- Gear between a crank's worm and a pinion in a hand-wound window opener; about five turns per full stroke. 60,000 a year.
- Turns on a fixed upright 5 mm axle. Heights are from the pinion's underside; there is room from -0.3 to 7.05.
- Pinion: 16 teeth, module 1.25, 30° pressure angle, 5 mm high, axis 19.375 mm away.
- Worm: on the opposite side, four left-hand starts, pitch radius 5 mm, lead angle 30°. Its axis passes 14.375 mm from this one at height 4.26 and slopes 30° from level, so its threads stand upright at the mesh.
- A ratchet wheel 12.4 mm across sits on the worm, starting 6.8 mm further down its slope. Its near edge is bevelled: 10.4 mm across at the start, full size 1.1 mm further on.
- Tooth load: 270 N at each mesh in the worst case. Greased, unsealed, damp.

Centre distances of 19.375 and 14.375 mm both give a pitch radius of 9.375 mm, which is 15 teeth of module 1.25.

The two neighbours want different teeth. The pinion needs straight ones; a worm touches straight ones only at a point. So the teeth are nearly straight up to the worm's mid-height, 4.26 mm, and above it both flanks flare on radii of 24 and 18 mm. This half throat meets the thread along a line.

Because the teeth only widen upward, the gear draws from a die along its axis without slides. It is die-cast in zinc. At the pinion, 270/(5 × 1.25 × 0.36) gives about 120 MPa at the root.

It is 7 mm high, with a ring-shaped pocket 3 mm deep between hub and rim to avoid a thick lump. The bore is drilled to 5.1 mm. A 45° bevel under the teeth leads them into the pinion and clears the ratchet.

The model, in FreeCAD:

```python
"""Idler. Straight teeth for the pinion below; above the worm's middle they flare into a half throat, which meets the thread along a line."""

from math import acos, cos, pi, radians, sin, tan
import FreeCAD as App
import Part
from FreeCAD import Vector

DRAFT = 1
FACE_Z = 20.5
TILT = 30
PITCH = 12.7
RUN_Y = 9.6
SPROCKET_TEETH = 5
IDLER_TEETH = 15
MODULE, PRESSURE, BACKLASH, TOOTH_DRAFT = 1.25, 30, 0.15, 0.5
GEAR_Z = 20
IDLER_W = 7
RIM_R = 6.3
POCKET = 3
THROAT_R = (24, 18)  # along the two flanks of an idler's tooth; these fit the worm's thread
NECK_D = 8.4
AXLE_D = 5
AXIS_Z = 32  # height above the sill at which the worm's axis meets the housing's sloping face
WRAP_R = PITCH / 2 / sin(pi / SPROCKET_TEETH)
GEAR_Y = RUN_Y + WRAP_R
LEAN = tan(radians(DRAFT))
AXIS_Y = FACE_Z * LEAN + (AXIS_Z - FACE_Z) * tan(radians(TILT))
MESH = (GEAR_Y - AXIS_Y) / cos(radians(TILT))  # the depth at which the worm passes the idler


def turned(points):
    """A body of revolution about z, from (radius, z)."""
    # drawn on the -x side, so that the seam falls between two teeth
    profile = [Vector(-r, 0, z) for r, z in points]
    face = Part.Face(Part.makePolygon(profile + profile[:1]))
    return face.revolve(Vector(0, 0, 0), Vector(0, 0, 1), 360)


def spline(points):
    curve = Part.BSplineCurve()
    curve.interpolate(points)
    return curve.toShape()


def gear_outline(teeth, z, stock=(0, 0)):
    """Involute teeth in the section across the axis at height z, the first along x; stock stands on their two flanks."""
    pitch_r = teeth * MODULE / 2
    base_r = pitch_r * cos(radians(PRESSURE))

    def involute(r):
        angle = acos(min(base_r / r, 1))
        return tan(angle) - angle

    def half(r):
        return pi / teeth / 2 - BACKLASH / 2 / pitch_r + involute(pitch_r) - involute(r)

    def angle_at(r, tooth, side):
        return 2 * pi * tooth / teeth + side * (half(r) + stock[side > 0] / base_r)

    def polar(r, angle):
        return Vector(r * cos(angle), r * sin(angle), z)

    def at(r, tooth, side):
        return polar(r, angle_at(r, tooth, side))

    radii = [pitch_r + MODULE * f + min(stock) for f in (-1.15, -0.6, 0, 0.5, 0.9)]
    root, tip = radii[0], radii[-1]
    edges = []
    for k in range(teeth):
        tip_middle = (angle_at(tip, k, -1) + angle_at(tip, k, 1)) / 2
        root_middle = (angle_at(root, k, 1) + angle_at(root, k + 1, -1)) / 2
        edges += [
            spline([at(r, k, -1) for r in radii]),
            Part.Arc(at(tip, k, -1), polar(tip, tip_middle), at(tip, k, 1)).toShape(),
            spline([at(r, k, 1) for r in reversed(radii)]),
            Part.Arc(at(root, k, 1), polar(root, root_middle), at(root, k + 1, -1)).toShape(),
        ]
    return Part.Wire(edges)


def axle_bore(low, top):
    """Drilled through, with a lead-in at the top."""
    r = AXLE_D / 2
    return turned([(0, low), (r + 0.05, low), (r + 0.05, top - 0.45), (r + 0.5, top), (0, top)])


def gear_pocket(top):
    """Cored between hub and rim."""
    hub = NECK_D / 2
    pocket = turned([(hub, top), (hub + 0.1, top - POCKET), (RIM_R - 0.1, top - POCKET), (RIM_R, top)])
    floor_edges = [e for e in pocket.Edges if e.BoundBox.ZMax < top - POCKET + 0.1]
    return pocket.makeFillet(0.5, floor_edges)


def stock(rise):
    return [rise ** 2 / 2 / radius if rise > 0 else rise * tan(radians(TOOTH_DRAFT)) for radius in THROAT_R]


throat, tip = AXIS_Z - MESH * sin(radians(TILT)) - GEAR_Z, (IDLER_TEETH / 2 + 1) * MODULE
sections = [gear_outline(IDLER_TEETH, z, stock(z - throat)) for z in range(IDLER_W + 1)]

result = Part.makeLoft(sections, True, False, False, 8)
result = result.cut(turned([(tip - MODULE - 0.2, 0), (tip + 1, 0), (tip + 1, MODULE + 1.2)]))  # lead-in, and room for the ratchet
result = result.cut(gear_pocket(IDLER_W))
result = result.cut(axle_bore(0, IDLER_W))
Part.show(result)
```
